The front legs of a drone splay outward, and this part keeps them from spreading when the craft lands. It runs level between two end fittings whose pivots are 388.8 mm apart; each has a socket 16.1 mm across and 21 deep that faces the other, with its floor 15 mm from the pivot. A 3 g landing pulls it with about 310 N, a skid that catches sideways may push as hard, and 120 are needed a year for outdoor use.

Between pivots the part sees only pull and push, so a straight round tube is enough. I use 6061-T6, 16 mm across with a 1 mm wall, sawn to 358.8 mm so that it reaches both sockets' floors.

The pull is no test for it: 310 N on 47 mm² is 7 MPa. Push could buckle it, but over 389 mm between pivots the tube holds π² × 69,000 × 1331 / 389² = 6.0 kN, about nineteen times the load. The wall could be thinner on those grounds, but a 1 mm tube weighs only 46 g, so there is little to gain.

The 0.1 mm of play in each socket leaves a gap for adhesive, and 21 mm of depth gives it about 1000 mm² of surface. The tube then needs no holes or threads, and the saw cut is its only operation.

The model, in FreeCAD:

```python
"""Front brace."""

import math
import FreeCAD as App
import Part
from FreeCAD import Vector

TRACK = 606
LEG_SPLAY = 16
LEG_RAKE = 28
BEND_START = 321
BEND_R = 70
FOOT_D = 44
BRACE_D, BRACE_WALL, BRACE_Z = 16, 1, 306
BRACE_PIVOT = 28
EYE_SEAT = 15


def sin(degrees):
    return math.sin(math.radians(degrees))


def cos(degrees):
    return math.cos(math.radians(degrees))


SKID_Z = FOOT_D / 2
BEND_END = Vector(BEND_START + BEND_R * cos(LEG_RAKE), BEND_R * (1 + sin(LEG_RAKE)), 0)  # in the leg's plane
LEG_WAY = Vector(-sin(LEG_RAKE), cos(LEG_RAKE), 0)


def leg_run(z):
    """How far up the straight of a leg that height lies."""
    return ((z - SKID_Z) / cos(LEG_SPLAY) - BEND_END.y) / cos(LEG_RAKE)


LEG_X = Vector(0, 1, 0)
LEG_Y = Vector(-sin(LEG_SPLAY), 0, cos(LEG_SPLAY))
LEG_AXIS = LEG_X * LEG_WAY.x + LEG_Y * LEG_WAY.y


def on_leg(run):
    p = BEND_END + LEG_WAY * run
    return Vector(TRACK / 2, 0, SKID_Z) + LEG_X * p.x + LEG_Y * p.y


inward = Vector(-1, 0, 0) + LEG_AXIS * LEG_AXIS.x
inward.normalize()
pivot = on_leg(leg_run(BRACE_Z)) + inward * BRACE_PIVOT
BRACE_L = round(2 * (pivot.x - EYE_SEAT), 1)

d = BRACE_D
bore = BRACE_D - 2 * BRACE_WALL
length = BRACE_L
axis = Vector(1, 0, 0)
start = Vector(-BRACE_L / 2, 0, 0)

outside = Part.makeCylinder(d / 2, length, start, axis)
inside = Part.makeCylinder(bore / 2, length, start, axis)
tube = outside.cut(inside)

result = tube
Part.show(result)
```
